The trigger of an insect trap needs one rigid support on the hub's deck at z 10. From the trap's axis, x runs along the support and y across.

- Deck: central hole 7.2, 0.7 deep; slot 2.8 × 2.0 at x −8; 2.2 screw from below at x 13.
- Sliding stem: bush 3.94 across, 1.2 long, flange seated at z 14.8. Below it, a 3.4 spring and a 4.8 ring move up to z 13.4.
- Lever from that ring: 1.8 wide, on a 1 mm cross pin at x 6, z 11.8. Its leg rises to z 18.4, outer face at x 9.4. An M2 × 5 set screw pushes it there at z 17.8.
- Crosspiece: lies against y 2.2; screw at x 13, z 26.3, 1 mm dowel at z 21.3, underside z 25.9.
- Sliding plate: its fork, 1.4 wide, starts at x 8.8 and travels from z 19.2 to 25.9. It mustn't turn.
- Hall switch, 1.9 × 1 × 3: x −8, z 19, face at y −1.7.

The spring pushes with 0.55 N. Five a year.

Every item here has to keep its place to the others, so one piece carries them all. I print it in PA12 powder and drill or ream the fits.

A bar 4.4 wide and 3.5 high lies on the deck. A 7.0 pilot centres it, and a 1.8 peg in the slot only sets its angle, so the two don't fight.

Round the axis stands a turret, bored 5.4 for spring and ring and 3.9 above for the bush. A 2.2 slot from below lets the lever in and leaves a 1.1 cheek on each side for its pin.

The tall upright is 4.4 square. The set screw forms its own thread in a 1.7 hole there, so it turns stiffly and without play. Screw and dowel are 5 apart and keep the crosspiece level. On its inner side a rail 1.0 wide guides the fork with 0.2 each side.

The short upright has a rebate 1.0 deep, which sets the switch flush.

CAD program (build123d, mm):

```python
"""Frame. Drawn at its height in the product, x along the bar."""

from build123d import *

FOOT_T = 3
HUB_H = 7
DECK = FOOT_T + HUB_H
PRINT_PLAY = 0.2
GLUE_GAP = 0.05
LEAD_IN = 0.3
SCREW_PILOT = 1.75
PIN_D = 1
BAR_FROM, BAR_W, BAR_H = -11.5, 4.4, 3.5
BAR_TOP = DECK + BAR_H
TALL_X, TALL_W, TALL_SCREW_Z = 13, 4.4, 26.3
TALL_IN = TALL_X - TALL_W / 2
SHORT_X, SHORT_L, SHORT_W, SHORT_TOP, BLEND = -8, 2.8, 3.4, 20.5, 1
PILOT_D, PILOT_H, PEG_D, PEG_H = 7, 0.6, 1.8, 1.2  # a pilot under the turret and a peg under the short upright locate the frame
FRAME_PILOT = 5.7
TURRET_D, TURRET_TOP_D, TURRET_TOP, TURRET_BORE = 7.4, 5.6, 14.8, 5.4  # houses the spring and holds the stem's bush
RAIL_W, RAIL_H, RAIL_FROM = 1, 1.5, 19  # keeps the sliding plate from turning
CROSS_Z = 25.9
DOWEL_Z = 21.3
TRAVEL = 5.2  # the stem and its plate sink so far
PLATE_T = 0.7
PLATE_Z = 24.4
PLATE_TOP = PLATE_Z + PLATE_T
STEM_D = 2.5
STEM_BUSH = (STEM_D + 0.05, 3.9, 1.2, 4.7, 0.8)
TRIM_Z = 17.8
TRIM_PILOT = 1.7
PIVOT_X = 6
PIVOT_Z = 11.8
LEVER_W = 1.8
MAGNET_Z = PLATE_TOP
HALL_SIZE = (1.9, 1, 3)
HALL_Z = MAGNET_Z - TRAVEL - 0.9
UP = (Align.CENTER, Align.CENTER, Align.MIN)
DOWN = (Align.CENTER, Align.CENTER, Align.MAX)


def led_in_hole(d, depth=None):
    CounterSinkHole(d / 2, d / 2 + LEAD_IN, depth, counter_sink_angle=90)


def from_below(point):
    return Location(point, (180, 0, 0))


def across(x, y, z):
    """Points a hole or pin's z across the bar, to the crosspiece's side."""
    return Location((x, y, z), (-90, 0, 0))


far, room_top = TALL_IN + TALL_W, TURRET_TOP - STEM_BUSH[2]
with BuildPart() as frame:
    with BuildSketch(Plane.XZ) as side:
        with BuildLine():
            Polyline((TALL_IN, TALL_SCREW_Z), (TALL_IN, BAR_TOP), (BAR_FROM, BAR_TOP), (BAR_FROM, DECK), (far, DECK), (far, TALL_SCREW_Z))
            RadiusArc((far, TALL_SCREW_Z), (TALL_IN, TALL_SCREW_Z), -TALL_W / 2)
        make_face()
        fillet(side.vertices().group_by(Axis.Y)[1], BLEND)
    extrude(amount=BAR_W / 2, both=True)
    with Locations((TALL_IN, 0, RAIL_FROM)):
        Box(RAIL_H, RAIL_W, CROSS_Z - PRINT_PLAY - RAIL_FROM, align=(Align.MAX, Align.CENTER, Align.MIN))
    # Short upright, blended into the bar, with a rebate for the Hall switch
    with BuildSketch(Plane.XZ) as short:
        with Locations((SHORT_X, DECK)):
            Rectangle(SHORT_L, SHORT_TOP - DECK, align=(Align.CENTER, Align.MIN))
            Rectangle(SHORT_L + 2.2 * BLEND, BAR_H, align=(Align.CENTER, Align.MIN))
        fillet(short.vertices().group_by(Axis.Y)[1].sort_by(Axis.X)[1:3], BLEND)
    extrude(amount=SHORT_W / 2, both=True)
    with Locations((SHORT_X, -SHORT_W / 2, HALL_Z - HALL_SIZE[2] / 2 - LEAD_IN)):
        Box(2 * SHORT_L, 2 * HALL_SIZE[1], 2 * HALL_SIZE[2], align=UP, mode=Mode.SUBTRACT)
    with Locations((SHORT_X, 0, DECK)):
        Cylinder(PEG_D / 2, PEG_H, align=DOWN)
    chamfer(frame.edges().sort_by(Axis.Z)[0], LEAD_IN)
    # Turret, bored for the spring and the stem's bush, and the slot for the trim lever
    with Locations((0, 0, DECK)):
        Cylinder(PILOT_D / 2, PILOT_H, align=DOWN)
        Cylinder(TURRET_D / 2, BAR_H, align=UP)
    with Locations((0, 0, BAR_TOP)):
        Cone(TURRET_D / 2, TURRET_TOP_D / 2, TURRET_TOP - BAR_TOP, align=UP)
    with Locations((0, 0, room_top)):
        Cylinder(TURRET_BORE / 2, room_top, align=DOWN, mode=Mode.SUBTRACT)
        Box(TALL_IN, LEVER_W + 2 * PRINT_PLAY, room_top, align=(Align.MIN, Align.CENTER, Align.MAX), mode=Mode.SUBTRACT)
    with Locations((TALL_IN, 0, room_top)):
        Box(BLEND, LEVER_W + 2 * PRINT_PLAY, BLEND, align=(Align.MAX, Align.CENTER, Align.MIN), mode=Mode.SUBTRACT)
    Hole(STEM_BUSH[1] / 2)
    # Holes for the two screws, the trim screw, the lever's pivot and the crosspiece's dowel
    with Locations(from_below((TALL_X, 0, DECK))):
        led_in_hole(SCREW_PILOT, FRAME_PILOT)
    with Locations(across(TALL_X, BAR_W / 2, TALL_SCREW_Z)):
        led_in_hole(SCREW_PILOT)
    with Locations(Location((TALL_X, 0, TRIM_Z), (0, 90, 0))):
        Cylinder(TRIM_PILOT / 2, TALL_W, mode=Mode.SUBTRACT)
    with Locations(across(PIVOT_X, 0, PIVOT_Z), across(TALL_X, 0, DOWEL_Z)):
        Hole((PIN_D + GLUE_GAP) / 2)

result = frame.part
```
